- Stands on a toy's steering lever, comes out through its back, and holds the inner rear corners of both wings.
- Datum: top face of the lever's socket, on the post's axis.
- Socket: 1.45 mm round, with a flat 0.425 mm from the axis on the forward side; 4.6 mm deep, open below.
- Wing tabs: two, polyester, each 0.1 mm thick, lying one on the other 7.1 mm above the datum. Each has a 1.6 mm seat, a 0.9 mm throat and an entry slot of 6 × 3.1 mm along the wing.
- Tabs go on with the wing held along the body and must not come off with it spread.
- Load: 0.33 N sideways at the tabs, while swinging 18° each way.
- Visible, touched by children.
- 50,000 a year.

The entry slot runs along the wing, so an oval knob makes a lock with no moving part. I lay its long axis fore and aft, 5.8 × 3 mm. It passes the slot while the wing lies along the body, and stands across it once the wing is spread.

Under the knob is a neck 1.2 mm across and 0.4 mm long. It clicks past the 0.9 mm throat and turns freely in the 1.6 mm seat, with room for both tabs. A 2.6 mm flange below keeps them from sliding down, and its underside is a cone.

The shank is 1.4 mm. At the socket it bends with 0.33 × 7.1 = 2.3 N mm, about 9 MPa, which is easy for nylon. A flat along the lower 4.6 mm keys it, so the knob cannot turn out of line, and a tapered foot starts it into the socket, where it is glued. The mould parts through the post's axis, which frees neck, flange and knob without side cores.

The model, in FreeCAD:

```python
"""Steering post. A keyed post along y, with a flange, a neck for the wings' tabs and an oval knob.
y runs up and z forward; the origin is on the post's axis, 6.775 mm above the top face of the lever's socket."""

import FreeCAD as App
import Part
from FreeCAD import Vector
from math import cos, pi, radians, tan

DIHEDRAL = 26.5
SPINE = 1.4
SPINE_W = -12.5
GLUE = 0.05
END_PLAY = 0.1
WALL = 0.7
LEAD = 0.3
FACE = 1
LAYER_GAP = 0.4
SPAR_D, TAB_THICK = 1, 0.1
FILM = 0.023  # stock polyester, thin enough to twist in the air at each stroke
TAB_CREASE = 1.9
DECK_THICK = 0.8
DECK_BOSS = 1.5
SECTOR_THICK = 1.2
POST_D, POST_FLAT, POST_FOOT = 1.4, 0.4, -11.4
CAP_LONG, CAP_D, CAP_W, FLANGE_D = 5.8, 3, 1.2, 2.6  # the oval knob that holds both wings' tabs
NECK_D, NECK = 1.2, 0.4
NECK_W = TAB_CREASE * tan(radians(DIHEDRAL)) - (SPAR_D / 2 + FILM) / cos(radians(DIHEDRAL)) - TAB_THICK / 2  # between the two tabs' noses
DECK_W = SPINE_W + (SPINE + GLUE) / 2 + DECK_THICK
STEER_W = DECK_W + DECK_BOSS + END_PLAY
SECTOR_W = STEER_W + FACE + LAYER_GAP

under, over = NECK_W - NECK / 2, NECK_W + NECK / 2

center = Vector(0, CAP_W, 0)
front, back = Vector(0, CAP_W, CAP_LONG / 2), Vector(0, CAP_W, -CAP_LONG / 2)
ellipse = Part.Ellipse(front, Vector(0, CAP_W + CAP_D / 2, 0), center)
outline = Part.Wire([ellipse.toShape(0, pi), Part.LineSegment(back, front).toShape()])
knob = Part.Face(outline).revolve(center, Vector(0, 0, 1), 360)
knob = knob.cut(Part.makeBox(2 * CAP_D, CAP_D, 2 * CAP_LONG, Vector(-CAP_D, over - CAP_D, -CAP_LONG)))

points = [(0, POST_FOOT), (POST_D / 2 - LEAD, POST_FOOT), (POST_D / 2, POST_FOOT + LEAD), (POST_D / 2, under - FLANGE_D / 2), (FLANGE_D / 2, under - WALL), (FLANGE_D / 2, under),
          (NECK_D / 2, under), (NECK_D / 2, CAP_W), (0, CAP_W), (0, POST_FOOT)]
profile = Part.Face(Part.makePolygon([Vector(x, y, 0) for x, y in points]))
post = profile.revolve(Vector(0, 0, 0), Vector(0, 1, 0), 360)

p = knob.fuse(post).removeSplitter()
flat = Part.makeBox(POST_D, -POST_FOOT, POST_D, Vector(-POST_D / 2, SECTOR_W + SECTOR_THICK + POST_FOOT, POST_FLAT))

result = p.cut(flat).removeSplitter()
Part.show(result)
```
